Each corner of a welded steel robot base stands on a bought levelling foot: an M20 spindle on a round pad, 80 mm across and 24 mm high. I need the piece that holds the spindle.

It bridges two parallel steel walls, 279 mm apart, with its underside 60 mm above the floor. The outer wall hangs down to 7 mm above the floor, so the pad must not touch it. Put the spindle as far out as that allows, since a wide stance keeps the robot upright. A lock nut goes on from above.

One foot can take 2.5 kN, more than half the machine's weight. Hands reach in here to set the feet. Four a base, 800 a year.

The pad's radius is 40 mm and the outer wall reaches below its top, so I set the thread 47 mm from the outer end. That leaves 7 mm for a pad that stands slightly askew.

A flat S235 bar, 279 x 90 x 20 mm, fills the gap and is welded at both ends. Taken as simply supported, it bends with 2,500 × 47 × 232 / 279 = 98 Nm. Across the hole 70 mm of width remain, so the stress is 21 MPa.

The 20 mm thickness gives the M20 spindle one full diameter of thread, so no nut has to be welded on. The blank is laser cut, drilled and tapped. It is small and stiff enough for the tumbler, which breaks the edges that a hand meets.

The part in CadQuery (millimetres):

```python
"""Foot lug."""

import cadquery as cq

DECK_T = 3
CROSS_X = 660
CROSS_FRONT = 945
LUG_L = CROSS_FRONT - CROSS_X - 2 * DECK_T
LUG_W = 90
LUG_T = 20
LUG_HOLE_AT = 47

w = LUG_L
h = LUG_W
t = LUG_T
r = 3

result = (
    cq.Workplane("XY")
    .box(w, h, t, centered=(True, True, False))
    .edges("|Z")
    .fillet(r)
    .cut(cq.Workplane("XY").center(LUG_L / 2 - LUG_HOLE_AT, 0).circle(20 / 2).extrude(t))
)
```
